**Job.** Give the open end of a rectangular steel tube something to be screwed by. The tube is a beam in the base of a test robot.

**Requirements**

- The tube is 100 x 50 mm with 4 mm walls and 2 mm inside corner radii, cut at 30° to square across its width. The part stays in it for good.
- The tube's end bears on a flat bar. The part must never touch that bar.
- Three M12 screws come through the bar, square to its face, in a row across the middle of the tube's end, 23 mm apart. Each is tightened to about 23 kN.
- Round the two outer screws sit hollow dowels, 16 mm across and 14 mm long. They stay in this part and stand 6 mm into the bar.
- Eighteen a year.

The screws pull on this block with 69 kN, and a weld must pass that to the tube. I mill it from S355 bar, which welds well to structural tube.

It is a slanted block, 25 mm thick and 41.6 mm high, that follows the 30° end with 0.2 mm of play to each wall. It sits 1 mm inside the tube's end, so that only the tube bears on the bar. A 25 mm thickness leaves the two outer M12 screws about 16.4 mm of full thread behind their dowel seats, since the drill's cone under each seat takes 1.6 mm. That is nearly 1.4 diameters, and one is enough in steel for 23 kN.

All edges along top and bottom have a 6 mm bevel. Across the front it makes a groove for the weld: two seams about 94 mm long and 6 mm deep carry 69 kN at about 61 MPa. Along the sides it clears the tube's rounded corners.

The dowel seats are 7 mm deep and reamed 0.02 mm under 16 mm, so the dowels stay put. With 1 mm of setback, 6 mm stands out. Seats and threads are cut after welding, when the end has been milled.

The part in build123d (millimetres):

```python
"""Base beam plug."""

from collections import namedtuple
from math import cos, radians, tan
from build123d import *

SIDES = (1, -1)
COS30 = cos(radians(30))
TAN30 = tan(radians(30))
Thread = namedtuple("Thread", "name d pitch core")
M12 = Thread("M12", 12, 1.75, 10.2)
NOSE_D = 16
NOSE_SEAT = 7
Boring = namedtuple("Boring", "kind at way d depth thread", defaults=(None,))


def drilled(at, way, d, depth):
    return [Boring("drill", at, way, d, depth)]


def tapped(at, way, thread, depth, core_depth=None):
    return drilled(at, way, thread.core, core_depth or round(depth + 2 * thread.pitch, 1)) + [Boring("tap", at, way, thread.d, depth, thread)]


def reamed(at, way, d, depth, core_depth=None):
    return drilled(at, way, round(d) - (0.3 if d < 13 else 0.5), core_depth or depth + 3) + [Boring("ream", at, way, d, depth)]


def drill_point(at, way, d, depth):
    """The cone that a twist drill leaves under a hole of that depth."""
    return [Boring("point", Vector(at) + Vector(way) * depth, way, d, d / 2 / tan(radians(59)))]


def pattern(groups):
    return [hole for group in groups for hole in group]


TUBE_WALL = 4
BEAM_W = 100
BEAM_H = 50
BEAM_SCREWS = (-23, 0, 23)
BEAM_DOWELS = BEAM_SCREWS[::2]  # hollow, round the outer screws
BEAM_PLUG_T, BEAM_PLUG_BACK, BEAM_PLUG_PLAY, BEAM_PLUG_BEVEL = 25, 1, 0.2, 6
DOWEL_PRESS = 0.02
BEAM_PLUG_HOLES = pattern(reamed((-BEAM_PLUG_BACK, y, 0), (-1, 0, 0), NOSE_D - DOWEL_PRESS, NOSE_SEAT, NOSE_SEAT)
                          + drill_point((-BEAM_PLUG_BACK, y, 0), (-1, 0, 0), NOSE_D - 0.5, NOSE_SEAT) for y in BEAM_DOWELS)
BEAM_PLUG_HOLES += pattern(tapped((-BEAM_PLUG_BACK, y, 0), (-1, 0, 0), M12, BEAM_PLUG_T + 4) for y in BEAM_SCREWS)


def drill(holes):
    for hole in holes:
        with Locations(Plane(hole.at, z_dir=-Vector(hole.way))):
            if hole.kind == "point":
                Cone(0, hole.d / 2, hole.depth, align=(Align.CENTER, Align.CENTER, Align.MAX), mode=Mode.SUBTRACT)
            else:
                Hole(hole.d / 2, hole.depth)


def plug_outline(wall):
    """About the middle of the beam's mitred end, with x toward the corner bar."""
    half = (BEAM_W / 2 - wall - BEAM_PLUG_PLAY) / COS30
    return [(-x, x * TAN30 + s * half) for s in SIDES for x in (BEAM_PLUG_BACK, BEAM_PLUG_BACK + BEAM_PLUG_T)[::s]]


wall = TUBE_WALL

with BuildPart() as plug:
    with BuildSketch():
        Polygon(*plug_outline(wall), align=None)
    extrude(amount=BEAM_H / 2 - wall - BEAM_PLUG_PLAY, both=True)
    chamfer(plug.edges().filter_by(Plane.XY), BEAM_PLUG_BEVEL)  # takes the weld, and clears the tube's corners
    drill(BEAM_PLUG_HOLES)

result = plug.part
```
